This is the cabin-side wall of an air shower's side cabinet, with a sliding door passing each end. Heights are from the room's floor; lengths are from the cabinet's middle.

- Closes the cabinet from height 142 to 2,290. End panels stand at ±490.
- A blower 410 wide, between heights 195 and 615, and a filter 610 × 610 with clamp bars 710 long, between heights 760 and 1,400, go in through it.
- Two covers screw on with M5 standoffs (hole 7.1): eight on 830 × 470 round height 405, fourteen on 830 × 1,270 round 1,315. Sealing tape 10 wide runs inside the screws.
- Leaves pass with their faces at ±525. Gaps must stay under 8, and a 7 mm brush needs a seat facing the leaf.
- A floor guide, up to height 166, starts 3 behind the wall's cabin face and reaches to within 0.5 of the leaf. The door track, from height 2,150, lies outside ±490.
- Sixteen light beams at each end: ±506, heights 400 to 1,900.
- Air pipe, bore 111.3, at height 2,157; two 20 mm cable grommets at ±455, height 2,250.
- Wiped with isopropanol. 200 a year.

One sheet of 1.2 mm 304 stainless does the whole wall, laser cut and folded. At 200 a year the many holes cost only cutting time, and they all keep their places to one another.

Two windows 800 mm wide, 440 and 1,240 mm high, let the blower and filter through and leave room for tape and standoffs round them. The 70 mm band between them ties the two sides together.

The ends do the door's work. Each edge runs out to ±520 mm, 5 mm from the leaf, and folds back 18 mm. That gives a rounded edge instead of a cut one, and a flat seat for the brush. The fold starts at height 168, because lower down it would hit the floor guide; there the sheet stays flat and ends at ±515. That leaves 10 mm to the leaf, over the limit of 8, but the guide closes this gap 3 mm behind the cabin face, so no finger gets in. Above 2,145 it steps back to ±490 to let the track pass. Light beams pass through 8 mm holes.

CAD program (FreeCAD, mm):

```python
"""Inner frame. The origin lies on the cabin face in the cabinet's middle, 1216 above the room's floor; y points up, and z into the cabinet."""

import math

import FreeCAD as App
import Part
from FreeCAD import Vector

BODY_H = 2250
LEG_H = 90
TUBE, TUBE_R = 50, 4  # square tube of the base and of the top frame
SKIN, PLATE = 1.2, 2  # sheet thicknesses
BASE_Z, ROOF_Z = LEG_H + TUBE, LEG_H + BODY_H
FLOOR_Z = BASE_Z + PLATE
EAVES_Z = ROOF_Z - TUBE
WALL_H, WALL_Z = EAVES_Z - FLOOR_Z, (EAVES_Z + FLOOR_Z) / 2
TALL_BEND_R = TUBE_R - SKIN  # full-height panels are as round as the tubes beside them
CABINET_L = 980
END_Y = -CABINET_L / 2
DOOR_LIP = 30
DOOR_LIP_TOP = 2145
LIP_RETURN, LIP_RETURN_Z, LIP_BACKING = 18, 168, 25  # above the floor guide the lip turns into the pocket and carries a brush
WINDOW_L, COVER_LAP = 800, 30  # service openings
FAN_WINDOW = (185, 625)
CHAMBER_WINDOW = (695, 1935)
STANDOFF_D = 7.1
RISER_D = 114.3
RISER_Z = 2157
ROUND_WALL = 1.5  # of the air pipe
GLAND_D = 20
CURTAIN_Z = 1150
BEAMS, BEAM_PITCH, BEAM_D, BEAM_OUT = 16, 100, 8, 16
BOTH = (1, -1)


def at(x, z):
    """A place on the flat sheet, x along the wall and z above the ground."""
    return Vector(x, z - WALL_Z, 0)


def border(seat, w, h, across, high):
    """Places evenly spaced round a rectangle."""
    return [seat + Vector(w * (i / (across - 1) - 0.5), h * (j / (high - 1) - 0.5), 0)
            for i in range(across) for j in range(high) if i in (0, across - 1) or j in (0, high - 1)]


def span(window):
    return window[1] - window[0]


def middle(window):
    return (window[0] + window[1]) / 2


FAN_COVER, NOZZLE_PANEL = (at(0, middle(w)) for w in (FAN_WINDOW, CHAMBER_WINDOW))
RISER_PORT = at(0, RISER_Z)
BEAM_PORTS = [at(s * (END_Y - BEAM_OUT), CURTAIN_Z + (k - (BEAMS - 1) / 2) * BEAM_PITCH) for s in BOTH for k in range(BEAMS)]
CROSS_Y = 455  # the cable grommets lie so far to either side of the middle
CROSS_GROMMETS = [at(s * CROSS_Y, 2250) for s in BOTH]
FAN_COVER_SCREWS = border(FAN_COVER, WINDOW_L + COVER_LAP, span(FAN_WINDOW) + COVER_LAP, 3, 3)
PANEL_SCREWS = border(NOZZLE_PANEL, WINDOW_L + COVER_LAP, span(CHAMBER_WINDOW) + COVER_LAP, 3, 6)


def both_halves(*half):
    points = [Vector(x, y, 0) for x, y in half]
    points += [Vector(-x, y, 0) for x, y in half[::-1]]
    return Part.Face(Part.makePolygon(points + points[:1]))


def channel(t, w, h, r):
    """The section of a channel in the XZ plane, open at the top, with inside radius r."""
    x, z = w / 2 - r - t, r + t  # centre of the right bend

    def line(x1, z1, x2, z2):
        return Part.LineSegment(Vector(x1, 0, z1), Vector(x2, 0, z2)).toShape()

    def bend(side, radius):
        k = radius * math.sqrt(0.5)
        return Part.Arc(Vector(side * (x + radius), 0, z),
                        Vector(side * (x + k), 0, z - k),
                        Vector(side * x, 0, z - radius)).toShape()

    def skin(radius):
        return [line(-x - radius, h, -x - radius, z), bend(-1, radius),
                line(-x, z - radius, x, z - radius),
                bend(1, radius), line(x + radius, z, x + radius, h)]

    edges = skin(r + t)
    edges.append(line(x + r + t, h, x + r, h))
    edges += skin(r)[::-1]
    edges.append(line(-x - r, h, -x - r - t, h))
    return Part.Face(Part.Wire(edges))


def holes(spots, d):
    """Cutters through the flat sheet at spots."""
    return [Part.makeCylinder(d / 2, SKIN + 2, spot - Vector(0, 0, 1)) for spot in spots]


def opening(spot, w, h):
    return Part.makeBox(w, h, SKIN + 2, spot - Vector(w / 2, h / 2, 1))


lip, end, step = CABINET_L / 2 + LIP_BACKING, CABINET_L / 2, DOOR_LIP_TOP - WALL_Z
edge, returned = [(lip, -WALL_H / 2), (lip, step), (end, step), (end, WALL_H / 2)], (LIP_RETURN_Z, DOOR_LIP_TOP)

frame = both_halves(*edge).extrude(Vector(0, 0, SKIN))
lips = channel(SKIN, CABINET_L + 2 * DOOR_LIP, LIP_RETURN, TALL_BEND_R).extrude(Vector(0, span(returned), 0))
frame = frame.fuse(lips.translated(at(0, LIP_RETURN_Z))).removeSplitter()

cutters = [opening(at(0, middle(window)), WINDOW_L, span(window)) for window in (FAN_WINDOW, CHAMBER_WINDOW)]
cutters += holes(FAN_COVER_SCREWS + PANEL_SCREWS, STANDOFF_D)
cutters += holes([RISER_PORT], RISER_D - 2 * ROUND_WALL)
cutters += holes(CROSS_GROMMETS, GLAND_D)
cutters += holes(BEAM_PORTS, BEAM_D)

result = frame.cut(cutters)
Part.show(result)
```
